The folding carrying handle of a small boat swings astride two lugs on the sloping shoulder of a thin plastic deck. Something under the deck must stop the lugs from tearing out.

Datum: midway between the lugs, x along the boat.

- Each lug stands at x ±62.5 mm with a footprint of 16 mm along x by 26 mm across.
- Two M4 screws a lug, at y ±8 mm, come up from below through the 2.6 mm ASA deck.
- Each lug pulls outwards with about 100 N when the loaded boat hangs from one handle.
- The deck's underside is flat for 28 mm up the slope from the datum, and further down it.
- Damp air inside the hull; bedded in elastic adhesive.

The 2.6 mm plastic deck is the weak link, so the pull has to be spread. One aluminium plate backs both lugs, which also keeps all four screw holes in one laser cut.

At 160 × 36 mm it reaches 9.5 mm past the lugs' ends and 5 mm past their sides, and it stays on the flat part of the shoulder. It is 3 mm thick. With 200 N on about 4,350 mm² the deck sees only 0.05 MPa on average.

Between the lugs the middle does little, so an 84 × 16 mm slot takes out about 10 g and leaves two bars, each 10 mm wide, to tie the ends. The holes are 4.5 mm for M4, and the plate is tumbled to take off the cut edges.

The part in CadQuery (millimetres):

```python
"""Handle plate. Backs both lugs of a handle under the deck"""

import cadquery as cq

LUG_AT = 62.5
LUG_SCREW_AT = 8
BACKING_SIZE, BACKING_SLOT, PLATE_T = (160, 36), (84, 16), 3
M4_CLEAR = 4.5
SIDES = (-1, 1)  # both ways from the middle, along x and across
LUG_SCREWS = [(a * LUG_AT, b * LUG_SCREW_AT) for a in SIDES for b in SIDES]

plate = (
    cq.Workplane("XY")
    .rect(*BACKING_SIZE)
    .extrude(PLATE_T)
    .edges("|Z")
    .fillet(8)
)
slot = cq.Workplane("XY").slot2D(*BACKING_SLOT).extrude(PLATE_T)
screws = cq.Workplane("XY").pushPoints(LUG_SCREWS).circle(M4_CLEAR / 2).extrude(PLATE_T)

result = plate.cut(slot).cut(screws)
```
